- Floor of an electrical box that hangs in a cabinet with water pipes. The same floor serves two drive boxes and one controls box.
- Datum: inside of the back wall is y = 0, the box's middle is x = 0, its lower edge z = 0.
- Side walls are 291 mm apart inside, with a 2 mm inside radius at the back corners. The floor is welded to them.
- A screwed cover lies across the front at y = 238. It needs two M6 threads at x = ±110, z = 16.
- Two snap-in M40 glands for 2 mm sheet: hole 40 mm, flange 48, reached from the front.
- A drive above draws 71 l/s of air through the floor.
- No 12 mm finger may get in.
- 900 a year.

Air has to come in and fingers must stay out, so the floor has 33 slots of 5 x 150 mm. Together they open about 24,600 mm², which passes 71 l/s at 2.9 m/s. They face down, so drips don't fall into them.

The floor is 2 mm DC01 sheet, which is what the glands snap into. They sit at x = ±60, y = 196, ahead of the slots and close to the open front.

The front edge is folded up 26 mm into a lip, flush with the side walls at y = 238. Sheet of 2 mm is too thin to tap for M6, so the lip has 8.7 mm holes for clinch nuts, pressed in before the box is welded. At z = 16 they stay clear of the bend. The back corners are cut off by 2 mm to clear the walls' inside radius. It is laser cut, folded once, welded in and painted.

CAD program (CadQuery, mm):

```python
"""Box end. The floor of a box, from its back wall at y = 0 to the lip that the cover is screwed to."""

import cadquery as cq

SIDES = (-1, 1)
SHEET = 2
BOX_Y = -180
BOX_W = 295
BOX_DEPTH = 240
LIP = 26
COVER_SCREW_X = 110
COVER_SCREW_IN = 16
GLAND_X = 60
GLAND_Y = (-378, -330)
GLAND_D = 40
CLINCH_D = 8.7
SLOT_W = 5
SLOT_PITCH = 8
SLOTS = 33

depth = BOX_DEPTH - SHEET

part = (
    cq.Workplane("YZ")
    .lineTo(depth - 2 * SHEET, 0)
    .tangentArcPoint((2 * SHEET, 2 * SHEET))
    .lineTo(depth, LIP)
    .lineTo(depth - SHEET, LIP)
    .lineTo(depth - SHEET, 2 * SHEET)
    .tangentArcPoint((-SHEET, -SHEET))
    .lineTo(0, SHEET)
    .close()
    .extrude(BOX_W / 2 - SHEET, both=True)
    .edges("|Z")
    .edges("<Y")
    .chamfer(SHEET)
)

glands = (
    cq.Workplane("XY")
    .pushPoints([(s * GLAND_X, BOX_Y - GLAND_Y[0] - SHEET) for s in SIDES])
    .circle(GLAND_D / 2)
    .extrude(SHEET)
)

air_slots = (
    cq.Workplane("XY", origin=(0, 90, 0))
    .rarray(SLOT_PITCH, 1, SLOTS, 1)
    .slot2D(150, SLOT_W, 90)
    .extrude(SHEET)
)

clinch_holes = (
    cq.Workplane("XZ", origin=(0, depth, COVER_SCREW_IN))
    .pushPoints([(s * COVER_SCREW_X, 0) for s in SIDES])
    .circle(CLINCH_D / 2)
    .extrude(SHEET)
)

result = part.cut(glands).cut(air_slots).cut(clinch_holes)
```
